Under each roller bed of a pallet vehicle, two lengthwise beams carry the bed's front and rear rails; this is the left one. From the bed's front face, the rails are bolted down on it with M12 at x 44 and x 1,225, and 50 mm square posts hold it up at x 195 and 860. A flat bar, 65 wide and 15 thick, is welded along its underside from x 120 to 1,200, between it and the posts. A 20 mm motor plate, its corner rounded to 12 mm, fits against its inner side and underside at x 70 to 90. Once the rails are bolted on, a plastic plug that reaches 8 mm in closes each end. A 2,500 kg pallet, which may stand off centre, puts up to 7.8 kN on the rear bolt, 300,000 times. There are 60 mm of height between rails and flat bar. The vehicles work indoors and need 80 of these a year.

The worst place is behind the rear post, where 7.8 kN acts 340 mm beyond the post's face: 2.65 kN m. A 60 x 60 x 6 square tube in S355 fills the height. Alone it would see about 142 MPa; with the flat bar under it, its top sees about 93, which suits a welded beam with this many loads.

A tube also takes the rail nuts inside. The two 13.5 mm holes go through the top wall only, 40 mm from the front end and 19 mm from the rear, so a nut can be brought in through each open end. That gives a length of 1,240 mm. The tube's 12 mm outer corners fit the motor plate's rounded corner.

It is sawn and drilled, with no machining after welding, and powder coated with the rest of the weldment.

The model, in CadQuery:

```python
"""Left stringer."""

import cadquery as cq

CLEAR = {3: 3.4, 4: 4.5, 5: 5.5, 6: 6.6, 8: 9, 10: 11, 12: 13.5, 16: 17.5}  # ISO 273 medium
REAR_RAIL_X = 1191
REAR_RAIL_T = 8
REAR_RAIL_R = 15 + REAR_RAIL_T
STRINGER, STRINGER_T = 60, 6
RAIL_SCREW_X = (44, REAR_RAIL_X + REAR_RAIL_R + 11)
STRINGER_X = (4, RAIL_SCREW_X[1] + 19)  # the rear plug stays clear of the rail's nut


def rounded_bar(width, height, radius, length):
    return (
        cq.Workplane("XY", origin=(STRINGER_X[0], 0, 0))
        .box(length, width, height, centered=(False, True, True))
        .edges("|X")
        .fillet(radius)
    )


def box_tube(width, height, wall, length):
    bore = rounded_bar(width - 2 * wall, height - 2 * wall, wall, length)
    return rounded_bar(width, height, 2 * wall, length).cut(bore)


result = (
    box_tube(STRINGER, STRINGER, STRINGER_T, STRINGER_X[1] - STRINGER_X[0])
    .copyWorkplane(cq.Workplane("XY", origin=(0, 0, STRINGER / 2)))
    .pushPoints([(x, 0) for x in RAIL_SCREW_X])
    .hole(CLEAR[12], 10)
)
```
